Between a drone's battery and the flat carrier above it, something must grip the pack and cushion landings of up to 500 N. The carrier is 33 × 145 mm; from its centre, four screw heads, 5.7 in diameter and 1.65 high, stand out at (±13.5, ±69), and stiff supports lie behind it at x ±12.5. The pack is 36 wide and 82 long, may be strapped on at different places, and must never touch the screw heads; in flight its rear end belongs at y 65. There are 200 craft a year.

Solid self-adhesive rubber sheet, 3 mm thick and cut to outline, grips and cushions in one piece. It keeps the pack 1.35 from the screw heads. I estimate that the landing squeezes it by 0.6 at most, under half of that gap.

The pad covers the carrier from end to end, so the pack can sit anywhere along it. A window of 17 × 124 leaves two rails, 8 wide and centred at 12.5, and the load goes in line with the supports instead of onto the carrier's middle. Over the pack's length they carry 500 / (2 × 8 × 82) = 0.38 MPa.

Corner notches, 7 × 7.5, clear the screw heads by 1.15. Their inner edge lies at y 65, so it also shows where the pack's rear end goes for flight.

The model, in build123d:

```python
"""Battery pad. It covers the carrier from end to end, and is notched round the four screw heads at the corners."""

from build123d import *

BODY_W, BODY_L, BODY_CORNER_R = 33, 145, 3
WINDOW_R = 4
PAD_T, PAD_NOTCH = 3, (7, 7.5)  # solid rubber: a landing of 500 N squeezes it 0.6 at most, under half the gap to the corner screws' heads
PAD_WINDOW = (17, 124)  # the pack bears on two rails, in line with the spacers


def four(x, y):
    return [(x, -y), (-x, -y), (-x, y), (x, y)]


with BuildPart() as pad:
    with BuildSketch():
        Rectangle(BODY_W, BODY_L)
        with Locations(*four(BODY_W / 2, BODY_L / 2)):
            RectangleRounded(2 * PAD_NOTCH[0], 2 * PAD_NOTCH[1], BODY_CORNER_R, mode=Mode.SUBTRACT)
        RectangleRounded(*PAD_WINDOW, WINDOW_R, mode=Mode.SUBTRACT)
    extrude(amount=PAD_T)

result = pad.part
```
